The operator steers a 20 kg machine by two rubber grips. One of them stands on the carrying hoop, and this part joins the two. 1,500 are made a year.

The hoop is a steel tube of 22 mm outside diameter, powder coated after welding. A 5 mm hole in its wall opens into the stub, so that air can pass into the hoop as the grip is pushed on. The grip's axis crosses the hoop's centreline, 16.5 degrees away from square to it. The grip is a bought one for 20 mm tube, with a blind bore 104 mm deep; it is 109 mm long, and its guard begins 27.5 mm from the hoop's centreline. It must stay on by friction alone.

The operator may push sideways with 200 N anywhere on the grip, out to its end.

The grip settles the outside diameter at 20 mm, so the wall is the free choice. The worst push is at the grip's outer end, about 125 mm from the weld: 200 N x 0.125 m = 25 Nm. A 2 mm wall has a section modulus of 464 mm³, which gives 54 MPa. S355 tube carries that easily and leaves a wall that is simple to weld.

The tube is sawn to length and coped to 22.3 mm, a little over the hoop's diameter. The cope is tilted by 16.5 degrees, so the stub sits on the hoop at its final angle with a close gap all round for the weld.

The plain end lies 131.5 mm from the hoop's centreline, at the bottom of the grip's bore, so the rubber is supported over its full 104 mm. About 16 mm of bare tube remains between hoop and guard, which keeps the guard clear of the hoop and the weld. The torch has free access anyway, as the grip goes on after coating.

The part in CadQuery (millimetres):

```python
"""Hoop stub."""

import cadquery as cq

STUB_D = 20
STUB_WALL = 2
STUB_LEAN = 16.5
COPE_D = 22.3
HOOP_GRIP_AT = 27.5
GRIP_DEPTH = 104

cope = (
    cq.Workplane("XY")
    .cylinder(60, COPE_D / 2)
    .rotate((0, 0, 0), (1, 0, 0), 90 + STUB_LEAN)
)

result = (
    cq.Workplane("XY")
    .circle(STUB_D / 2)
    .circle(STUB_D / 2 - STUB_WALL)
    .extrude(HOOP_GRIP_AT + GRIP_DEPTH)
    .cut(cope)
)
```
